A sideboard's wooden top must be held down on its case, yet be free to swell. This small fixing does that at eight places, so 1,600 are needed a year.

Heights are measured down from the top's underside, distances from the side face of the case rail.

- The top is a 30 mm teak slab that moves up to 3 mm, parallel to the rail.
- The rail has a groove along its side face, 8 mm deep, from 8 to 18 mm down.
- The space beside the rail is free for 60 mm out and 35 mm down, and is reached from below.
- When the sideboard is lifted by its top, the slab pulls up with 160 N at each fixing.
- It must stay tight as the wood dries, and be quick to fit by hand.

A fixed screw would split the slab or tear out, so I make a sliding clamp: a teak block, 30 mm wide and 17 mm thick, with a lip that runs in the groove. The lip is 9 mm thick in a 10 mm groove and reaches 7.5 mm in, so it slides as the top moves.

Only a 6 mm heel at the far end touches the slab. The rest is cut back 1 mm, so the screw can draw the lip hard up against the groove's upper side, and some spring is left when the wood dries.

One 4 x 40 screw passes through a countersunk hole 25 mm from the rail, with 23 mm in the slab. The lip's pull acts about 29 mm from the screw and the heel 17 mm behind it, so 160 N at the lip puts about 430 N on the screw. At 50 N per mm of thread it holds over 1,100 N.

The grain runs toward the lip, which would otherwise snap off. The block is sawn, routed and drilled.

The part in FreeCAD (millimetres):

```python
"""Button. Only its heel touches the top, so that the screw, at the origin, draws its lip up against the slot of a cross rail."""

import FreeCAD as App
import Part
from FreeCAD import Vector

BUTTON_W, BUTTON_T, BUTTON_TAIL, BUTTON_REACH = 30, 17, 20, 25
BUTTON_LIP, BUTTON_HEEL, BUTTON_DRAW = 9, 6, 1
SLOT_D = 8
END_PLAY = 0.5
SCREW_D = 4
CLEARANCE = 0.5

profile = [
    (-BUTTON_TAIL, -BUTTON_T),
    (BUTTON_REACH + SLOT_D - END_PLAY, -BUTTON_T),
    (BUTTON_REACH + SLOT_D - END_PLAY, BUTTON_LIP - BUTTON_T),
    (BUTTON_REACH - END_PLAY, BUTTON_LIP - BUTTON_T),
    (BUTTON_REACH - END_PLAY, -BUTTON_DRAW),
    (BUTTON_HEEL - BUTTON_TAIL, -BUTTON_DRAW),
    (BUTTON_HEEL - BUTTON_TAIL, 0),
    (-BUTTON_TAIL, 0),
]
points = [Vector(x, -BUTTON_W / 2, z) for x, z in profile]
button = Part.Face(Part.makePolygon(points + points[:1])).extrude(Vector(0, BUTTON_W, 0))

# A countersunk clearance hole.
bottom = Vector(0, 0, -BUTTON_T)
hole = Part.makeCylinder((SCREW_D + CLEARANCE) / 2, BUTTON_T, bottom)
countersink = Part.makeCone(SCREW_D, 0, SCREW_D, bottom)

result = button.cut(hole).cut(countersink)
Part.show(result)
```
